Finished workpieces must not be marked by the steel pad of our clamp, so it needs a replaceable cover.

The pad is a disc 22.2 mm across with a rim 3 mm high. Its lower edge is rounded 0.6 mm. Above the rim it steps in to a narrow socket, so the rim's upper edge is free all round. Take the pad's underside as datum.

The cover goes on by hand from below and must stay on when the clamp opens, even if it sticks to oily work. The user has to be able to pull it off without tools. It passes up to 2,500 N to the work, pressed straight through. Chips will get under it now and then. Clamps built: 100,000 a year, with one cover each.

The cover has to be soft against the work yet springy enough to snap over steel, and TPU does both. Under full load the pad presses on the floor with 2,500 / 387 mm² = 6.5 MPa. The floor is 1.6 mm thick and the wall grows from 1.3 mm at the floor to 1.5 mm just under the bead, near enough for the moulding to cool evenly. Only the short bead is thicker, at 2.1 mm.

A bead inside the wall catches the rim's upper edge, 3.05 mm above the pad's underside. It reaches 0.6 mm inward. That is about 5% of the radius, little enough to stretch over the pad by hand and to strip off the mould's core without moving parts. Above the bead the wall opens in a slope that guides the pad in.

Outside, the cap is 25.4 mm across and 6 mm high, with its lower edge rounded 1.2 mm.

The model, in CadQuery:

```python
"""Pad cap. The pad stands on z = 0; the bead snaps over its rim."""

import cadquery as cq

PAD_D = 22.2
PAD_TOP = -4
PAD_BOTTOM = -7
CAP_D, CAP_FLOOR, CAP_H, CAP_BEAD = 25.4, 1.6, 6, 0.6

r, rim, top = PAD_D / 2, PAD_TOP - PAD_BOTTOM + 0.05, CAP_H - CAP_FLOOR
cap = (
    cq.Workplane("XZ")
    .polyline([(0, -CAP_FLOOR), (CAP_D / 2 - 0.4, -CAP_FLOOR), (CAP_D / 2, top), (r, top),
               (r - CAP_BEAD, rim + 0.6), (r - CAP_BEAD, rim), (r + 0.05, rim), (r, 0), (0, 0)])
    .close()
    .revolve(360, (0, 0), (0, 1))
    .edges("<Z").fillet(1.2)
    .edges(cq.selectors.NearestToPointSelector((0, 0, 0))).fillet(0.5)
)

result = cap
```
